A laser scanner sits in a horizontal slot across the front of a delivery robot's plastic shell. So that the shell can slide on past it, the slot's floor and back wall have a notch. Once the shell is on, that notch must be closed against fingers and dust behind the scanner, and the back wall needs holding.

Datum: the corner where floor and back wall meet, on the centreline. The corner is rounded to 2 mm. The slot is 23.6 high there and open at both sides, which is the only way in. The notch is 68 wide at the wall and cuts it almost to the top. The scanner's back is 18 ahead of the wall.

The wall is 3 thick, with 5.5 mm holes 89 either side and 12.8 up. Steel posts with M4 threads stand directly behind them. Expect a 50 N prod. It is in view; 3,000 a year.

Two openings at right angles ask for an angle plate. I bend it from 1.5 mm DC01 sheet, which shrugs off a prodding finger and needs no mould.

The floor strip is 72 mm wide, so it laps the notch by 2 mm on each side. It is 16 mm deep and stops 2 mm short of the scanner, which also lets the guard slide in from the side.

The upright part is 21.2 mm high and stays about 2 mm below the slot's ceiling. It widens to 194 mm to reach both posts. These wings start 4.5 mm above the strip's underside, clear of the bend. The bend's 3 mm outside radius clears the shell's rounded corner.

Two 4.5 mm holes take M4 screws through the plastic wall into the posts, so the steel spreads their clamping force and holds the shell as well. Black powder coat keeps it unobtrusive in the slot.

Steel alone stops fingers but not dust: it leaves 1.9 mm of the notch open above the upright, and 6.4 mm between strip and scanner, whose case ends that far below the strip. So a strip of soft black self-adhesive foam goes on the upright's front after coating, 3 mm thick, 7 mm high and 194 mm long. It stands 3 mm above the top edge, and the ceiling presses it down by 0.8 mm. It runs the upright's full length, so that dust would have to creep 63 mm behind it from either end to reach the notch.

For the lower gap I ask the scanner's designer for a pad of the same foam on the back of the case, 5 mm thick, 16 mm high and 68 mm wide. It reaches 3 mm under the floor strip and stands 7.5 mm above the case, so the strip presses it down by 1.1 mm. The notch is 66 mm wide there, so the pad's ends press on its sides. The guard is lifted over the pad as it slides in.

The model, in CadQuery, is the steel guard; the foam strip is a separate piece, and the pad belongs to the scanner:

```python
"""Front slot guard, placed as in the robot: the origin is the robot's middle at ground level, z is up and -y is ahead.
The corner of the slot's floor and back wall lies at y = -129, z = 218.2."""

import math
import cadquery as cq

HALF_L = 245
DRAFT = 0.6  # degrees, on the sides and rims of all mouldings
SLOPE = math.tan(math.radians(DRAFT))
SLOT = (129, 217, 243)  # lidar slot: distance of the back wall from the middle, floor, ceiling
TOWER_POST_X = 89
SLOT_SCREW_Z, GUARD_T = 231, 1.5
LIDAR_Y = 175
LIDAR_W = 56
NOTCH_HALF, NOTCH_LEAN = LIDAR_W / 2 + 2, 3  # the shells' notch round each lidar; its sides lean so many degrees, as the mould's halves shut along them
CLEAR = {3: 3.4, 4: 4.5, 5: 5.5, 6: 6.6, 8: 9}  # ISO 273 medium


def notch_half(y):
    return NOTCH_HALF + (LIDAR_Y + NOTCH_HALF - y) * math.tan(math.radians(NOTCH_LEAN))


back, floor, ceiling = SLOT
lean = (HALF_L - back) * SLOPE
low, high = round(floor + lean + 0.2, 1), round(ceiling - lean - 2.2, 1)
lip = -(LIDAR_Y - LIDAR_W / 2 - 2)

# bent sheet, inside radius one thickness
angle = (
    cq.Workplane("YZ")
    .moveTo(lip, low)
    .lineTo(-back - 2 * GUARD_T, low)
    .tangentArcPoint((2 * GUARD_T, 2 * GUARD_T), relative=True)
    .lineTo(-back, high)
    .lineTo(-back - GUARD_T, high)
    .lineTo(-back - GUARD_T, low + 2 * GUARD_T)
    .tangentArcPoint((-GUARD_T, -GUARD_T), relative=True)
    .lineTo(lip, low + GUARD_T)
    .close()
    .extrude(round(notch_half(back)) + 2, both=True)
)

bottom = low + 3 * GUARD_T
plate = (
    cq.Workplane("XZ", origin=(0, -back, (bottom + high) / 2))
    .rect(2 * (TOWER_POST_X + 8), high - bottom)
    .extrude(GUARD_T)
    .edges("|Y")
    .fillet(3)
)

screw_holes = (
    cq.Workplane("XZ", origin=(0, -back, SLOT_SCREW_Z))
    .pushPoints([(-TOWER_POST_X, 0), (TOWER_POST_X, 0)])
    .circle(CLEAR[4] / 2)
    .extrude(GUARD_T)
)

# a foam strip, stuck along the upright's front after coating, shuts the slit under the ceiling
result = angle.union(plate).cut(screw_holes)
```
